A drone's hub has two thin sheet plates whose inner faces are 50 mm apart, and four columns tie them together near the middle. Each column stands between 3.4 mm holes in the two plates. An M3 screw enters 4.5 mm from above. Another enters 5.9 mm from below and also holds an inspection hatch, so it is taken out again and again. The plates carry 3.8 kg of batteries, and a hard landing at 10 g puts about 93 N on each column. The hub is closed but can be damp. We need 400 columns a year.

Length is what matters here, so the column is a piece of 7 mm bar in 6061-T6, faced to 50 mm on the lathe and anodised. The load is small: 93 N on the 31 mm² left round the thread is 3 MPa. The diameter is set by the thread instead, and leaves 2 mm of wall round an M3.

Both ends have 8 mm of full thread, with the tap drill running 2 mm further. The longer screw therefore never reaches the thread's end and clamps the hatch properly. Both ends are the same, so the column can't be fitted upside down. A 0.3 mm chamfer takes off the sharp edges.

The model, in CadQuery:

```python
"""Hub spacer."""

import cadquery as cq

PITCH = {3: 0.5, 4: 0.7, 5: 0.8, 6: 1}
HUB_H = 50
SPACER_D = 7
SPACER_THREAD = 8


def tapped(body, plane, d, depth):
    """A blind tapped hole: the thread, and the tap drill's run beyond it."""
    return (
        body.copyWorkplane(cq.Workplane(plane))
        .circle(d / 2)
        .cutBlind(depth)
        .copyWorkplane(cq.Workplane(plane))
        .circle((d - PITCH[d]) / 2)
        .cutBlind(depth + 4 * PITCH[d])
    )


spacer = (
    cq.Workplane("XY")
    .circle(SPACER_D / 2)
    .extrude(HUB_H)
    .edges("%CIRCLE")
    .chamfer(0.3)
)
spacer = tapped(spacer, cq.Plane((0, 0, 0), (1, 0, 0), (0, 0, 1)), 3, SPACER_THREAD)
spacer = tapped(spacer, cq.Plane((0, 0, HUB_H), (1, 0, 0), (0, 0, -1)), 3, SPACER_THREAD)

result = spacer
```
